- Carries a motor's rotor, a slipping brake and an encoder ring on a hollow shaft, at 3,030 rpm. Datum: z = 0 at the rotor's end.
- Shaft: 23.96 mm, entering from z 0 and ending at z 32.5; key 3 × 8 centred on z 25.5, standing 1.2 mm proud. A 16 mm tube that turns at 30 rpm at most runs through it and on.
- Rotor: bore 40, z 0 to 18.
- Brake stack from z 23: lining, wheel, lining (bores 35, linings 45 outside), then at z 26.5 a plate that must turn with the hub, its 35 mm bore cut by two flats 32.8 apart. A 140 N spring and a washer follow, held by a DIN 471 ring 35 × 1.5 at z 29.1.
- Encoder cup: bore 30, 2.5 deep, foot at z 32 on a shim of 0.2 to 0.8 mm.
- Torque: 2.5 Nm at most.
- 9,000 a year.

Six seats on one centre line make this a turned part. Free-cutting 11SMnPb30 suits the long turning cycle, and the loads are small.

The rotor slides on from z 0 and stops at a 50 mm collar. The collar's other face, at z 23, backs the first lining over its full width. Above it the seat is 34.8 mm, so wheel and linings run free. Two flats milled 32.6 mm apart from z 26 upward turn the plate, and a 33 mm groove takes the snap ring.

At the far end a 1.5 mm lip stops on the shaft's end, which fixes the height without a gauge. Its 19 mm bore clears the tube by 1.5 mm all round. The encoder cup centres on a 29.96 mm pilot, short enough to clear the cup's floor with the thinnest shim.

The hub slips on by hand and is bonded. The keyway is broached right through, lip included. The key carries 2.5/0.012 = 210 N, even without the bond.

CAD program (build123d, mm):

```python
"""Large rotor hub. The rotor's end, z = 0 in the brief, lies at z = -10 here."""

from math import dist
from types import SimpleNamespace as Sizes
from build123d import *

LARGE = Sizes(
    name="Large", rated=108, peak=150, r=58, end=-61.4, gap=14, port=62.4, crotch=2.5, rim=38.5,
    top=66.5, top_tilt=7.5, far_edge=19, near_edge=5, cap_wall=2.5,
    post_r=50, posts={45: 20, 135: 10, 225: 10, 315: 20},  # angle: length of the post under the cap screw
    inner_r=55.2, web=-24, web_t=4, hub_r=22, deck=7, block_w=8, window=(14, -9, 37),  # housing
    gear_r=55, gear_len=34, ring_len=22, brim_t=3.3, race_r=44, pitch_r=31.8,  # size 25 strain wave gear
    spline_r=42.5, spline_w=10, cam_r=30.6, cam_len=12,
    bolt=4, bolt_angles=range(15, 360, 30), gear_bolt_r=51, gear_bolt_len=30, flange_bolts=12, flange_bolt_r=37.5, flange_bolt_len=22,
    stator_r=42.5, air_r=26, rotor_bore_r=20, stack=16, winding=5,  # frameless motor
    bearing="6805", journal_r=12.5, bearing_r=18.5, ball_r=14.5, bearing_w=7, seal_r=16, seal_w=4,
    shaft_bore_r=9, cam_seat_r=14, hub_seat_r=12, key=(3, 8, 1.8),  # key: width, length, depth in the shaft
    tube_r=8, tube_seat_r=7.5, tube_bore_r=6.5, tube_seat=7.5,
    tail=Sizes(name="F6702ZZ", bore_r=7.5, r=10.5, w=4, flange_r=11.5, flange_t=0.8),  # bearing at the cable tube's far end
    brake_angle=180, brake_r=48, wheel_r=22, spoke=(8, 2.6, 14), wheel_seat_r=17.5, hub_flat=16.3, clip=(16.5, 1.5),  # spoke: root, tip, fillet
    pin=Sizes(d=6, length=24, head_d=10),
    friction=Sizes(inner_r=17.7, outer_r=22.7, t=0.55, waves=3, room=1.1, free=3.2, newtons=140), washer_r=22.5,
    preload=Sizes(inner_r=15.5, outer_r=18.1, t=0.5, waves=4, room=1, free=2.1, newtons=150),
    pilot_r=15, shim_r=21, code_r=17.25, reader="iC-MU150", reader_r=13.5, set_angle=182, board_r=53, plate_r=19, way_r=9,
    plug="Mini-Fit", motor_plug="Mini-Fit 3", blade="Wide blade", blade_pitch=5.5,
    sockets={"port": (0, 32), "shaft": (90, 30), "motor": (270, 32), "brake": (153, 44)},
    wire=2.2, riser_r=50, motor_riser_r=52.5, notches={"port": (47.5, 11.8), "motor": (47.5, 11.8)},  # in the board: radius, width
    guard_r=46.7, guard_screws=(105, 285), tab_w=8, shelf=56,
)
SMALL = Sizes(
    name="Small", rated=14, peak=28, r=38, end=-48.5, gap=7.2, port=44, crotch=1.5, rim=25,
    top=57.5, top_tilt=5, far_edge=13, near_edge=11, cap_wall=2.2,
    post_r=31, posts={60: 20, 180: 15, 300: 20},
    inner_r=35.6, web=-21.5, web_t=3, hub_r=14.5, deck=-2, block_w=6, window=(13, -7, 30),
    gear_r=35, gear_len=23.5, ring_len=16.5, brim_t=2.4, race_r=26.5, pitch_r=17.9,  # size 14 strain wave gear
    spline_r=25, spline_w=6, cam_r=16.9, cam_len=9,
    # The gear is ordered with six holes, not the usual eight, whose blocks would run into those of the posts
    bolt=3, bolt_angles=range(0, 360, 60), gear_bolt_r=32, gear_bolt_len=22, flange_bolts=8, flange_bolt_r=22, flange_bolt_len=16,
    stator_r=25, air_r=15, rotor_bore_r=11, stack=8, winding=4,
    bearing="6802", journal_r=7.5, bearing_r=12, ball_r=9.05, bearing_w=5, seal_r=10.5, seal_w=3,
    shaft_bore_r=5, cam_seat_r=8.5, hub_seat_r=7, key=(2, 6, 1.2),
    tube_r=4.5, tube_seat_r=4.25, tube_bore_r=3.25, tube_seat=4.5,
    tail=Sizes(name="MF128ZZ", bore_r=4, r=6, w=3.5, flange_r=6.8, flange_t=0.8),
    brake_angle=150, brake_r=29.5, wheel_r=15, spoke=(6, 2.5, 8), wheel_seat_r=11, hub_flat=10.2, clip=(10.5, 1.2),
    pin=Sizes(d=4, length=14, head_d=8),
    friction=Sizes(inner_r=11.2, outer_r=14.2, t=0.25, waves=3, room=1.1, free=3.1, newtons=30), washer_r=15,
    preload=Sizes(inner_r=10, outer_r=11.6, t=0.4, waves=3, room=1, free=2, newtons=50),
    pilot_r=10, shim_r=14, code_r=14.5, reader="iC-MU", reader_r=11.25, set_angle=160, board_r=34.2, plate_r=12, way_r=6.5,
    plug="Micro-Fit", motor_plug="Micro-Fit 3", blade="Narrow blade", blade_pitch=4,
    sockets={"port": (0, 20), "shaft": (98, 21), "motor": (240, 20), "brake": (104, 29.5)},
    wire=1.4, riser_r=31.5, motor_riser_r=33, notches={"port": (25, 13), "motor": (29, 8.6)},
    guard_r=28.5, guard_screws=(90, 270), tab_w=5, shelf=42,
)
LEAD = 0.4
SLIP = 0.02
LINING_T = 1
PRESSURE_T = 1
WASHER_T = 0.5
WHEEL_T, BOARD_T, PLATE_T, RING_T, DISC_T = 1.5, 1.6, 1.5, 2.5, 1.2
READ_GAP = 1.3  # from the board to a code ring: 0.9 of reader and 0.4 of air
SHIM_T, CUP_GAP = 0.5, 0.5  # the motor ring's shim is chosen from 0.2 to 0.8, and its cup clears the hub's end with any of them
HUB_LIP = 1.5
GUARD = Sizes(wall=1.2, gap=1.5, edge=0.6, ear=5.8, ear_w=6, screw_out=3.6, screw=2, tap=5, shut_off=3)
TAB = Sizes(bend_r=1.5, relief=2, shelf=6.2, head=2.3, ear=1.5)  # on the rear plates, for the cable ties
TIE = Sizes(w=2.5, t=1, head=4.4, head_h=3.5)
WHEEL_RISE = 7
LOWER_POST = 20
MIDDLE_POST = 10
PIN = Sizes(head_h=2.5, play=0.1, stroke=3, guide=3, wall=2)  # brake pins; the guide rises above the deck
SPRING = Sizes(outer=3.6, wire=0.25, coils=10, free=15.5, fitted=9, bore=4.1)
for j in (LARGE, SMALL):  # heights that follow from the stack
    j.band_end = j.end - j.gap
    j.out_face = j.web - j.gear_len
    j.floor = j.web + j.web_t
    j.seat_depth = j.bearing_w + j.seal_w + 0.5
    j.hub_top = j.web + j.seat_depth + 1.2
    j.pocket_floor = j.out_face - j.preload.room - j.seat_depth
    j.nose = j.pocket_floor - j.tube_seat
    j.stack_foot = j.deck - j.stack
    j.hub_foot = j.stack_foot - 1
    j.cam_top = j.out_face + 1 + j.cam_len
    j.wheel = j.deck + WHEEL_RISE
    j.pressure = j.wheel + WHEEL_T + LINING_T
    j.clip_foot = j.pressure + PRESSURE_T + j.friction.room + WASHER_T
    j.guard_roof = j.wheel + WHEEL_T + GUARD.gap
    j.board = j.deck + LOWER_POST
    j.motor_ring = j.board - READ_GAP - DISC_T - RING_T
    j.hub_end = j.motor_ring + RING_T - CUP_GAP
    j.shaft_top = j.hub_end - HUB_LIP
    j.output_ring = j.board + BOARD_T + READ_GAP
    j.plate = j.board + BOARD_T + MIDDLE_POST
    j.ring_seat_r = (j.tube_r + j.tail.bore_r) / 2
    j.tail_foot = j.plate + PLATE_T + j.tail.flange_t - j.tail.w
    j.tube_top = j.tail_foot + j.tail.w + 1
    j.pin_neck = j.wheel + (WHEEL_T - PIN.head_h) / 2
    j.spring_foot = j.pin_neck - j.pin.length - SPRING.fitted
    j.key_heights = (j.cam_top - j.cam_len / 2, j.shaft_top - 7)
    j.tab_root = j.plate_r + PLATE_T
    j.tie_r = j.tab_root - TAB.shelf + TAB.head + TIE.w / 2 + 0.2
    j.recess_r = j.flange_bolt_r + j.bolt / 2 + 1.75


class Blend(float):
    """A corner's radius, in place of its chamfer."""


def chamfered(points):
    """A closed outline's corners; a third number on a corner is its chamfer, and a blend stays on its corner."""
    result = []
    for before, (r, z, *size), after in zip(points[-1:] + points, points, points[1:] + points[:1]):
        if not size or isinstance(size[0], Blend):
            result.append((r, z, *size))
            continue
        for other in (before, after):
            share = size[0] / dist((r, z), other[:2])
            result.append((r + (other[0] - r) * share, z + (other[1] - z) * share))
    return result


def half_section(points, plane=Plane.XY):
    """Radius and height about the plane's normal, for a revolve."""
    return rounded_outline(chamfered(points), Plane(plane.origin, plane.x_dir, -plane.y_dir))


def rounded_outline(points, plane=Plane.XY):
    """A closed outline; a third number on a corner is its radius."""
    with BuildSketch(plane) as sketch:
        with BuildLine():
            Polyline(*[p[:2] for p in points], close=True)
        make_face()
        for x, y, radius in (p for p in points if len(p) == 3):
            fillet(sketch.vertices().sort_by_distance((x, y, 0))[0], radius)
    return sketch.sketch


def turn(points, plane=Plane.XY, mode=Mode.ADD):
    revolve(half_section(points, plane), Axis(plane.origin, plane.z_dir), mode=mode)


def annulus(inner_r, outer_r, z0, z1):
    return [(inner_r, z0), (outer_r, z0), (outer_r, z1), (inner_r, z1)]


def oblong(x0, x1, width, radius=None):
    return [(x, y, radius) if radius else (x, y) for x, y in ((x0, -width / 2), (x1, -width / 2), (x1, width / 2), (x0, width / 2))]


def keyway_top(j, bore_r):
    return bore_r + j.key[0] - j.key[2] + 0.2


def cut_keyway(j, bore_r):
    extrude(rounded_outline(oblong(0, keyway_top(j, bore_r), j.key[0])), 100, both=True, mode=Mode.SUBTRACT)


def hub_outside(j):
    """The rotor's seat, the collar under the brake's lining, the wheel's seat, and the shoulder and pilot for the encoder's shim and ring."""
    rotor, collar, wheel, shoulder = j.rotor_bore_r - SLIP, j.air_r - 1, j.wheel_seat_r - 0.1, j.motor_ring - SHIM_T
    return [(rotor, j.hub_foot, LEAD), (rotor, j.deck + 1), (collar, j.deck + 1), (collar, j.wheel - LINING_T), (wheel, j.wheel - LINING_T),
            (wheel, shoulder, 0.3), (j.pilot_r - SLIP, shoulder), (j.pilot_r - SLIP, j.hub_end, 0.3)]


def hub_bore(j):
    """From the lead-in to the lip that stops on the shaft's end."""
    lip = j.shaft_bore_r + 0.5
    return [(j.hub_seat_r, j.hub_foot, LEAD), (j.hub_seat_r, j.shaft_top), (lip, j.shaft_top), (lip, j.hub_end)]


def hub_flats(j):
    """Where the two flats for the pressure plate end, above the wheel."""
    return Plane.XY.offset(j.pressure - LINING_T / 2)


j = LARGE

with BuildPart() as hub:
    turn([*hub_outside(j), *hub_bore(j)[::-1]])
    with BuildSketch(hub_flats(j)):
        Circle(j.air_r)
        Rectangle(3 * j.air_r, 2 * j.hub_flat, mode=Mode.SUBTRACT)
    extrude(amount=j.hub_end - j.wheel, mode=Mode.SUBTRACT)
    turn(annulus(j.clip[0], j.air_r, j.clip_foot - 0.1, j.clip_foot + j.clip[1]), mode=Mode.SUBTRACT)  # DIN 471 groove
    cut_keyway(j, j.hub_seat_r)

result = hub.part
```
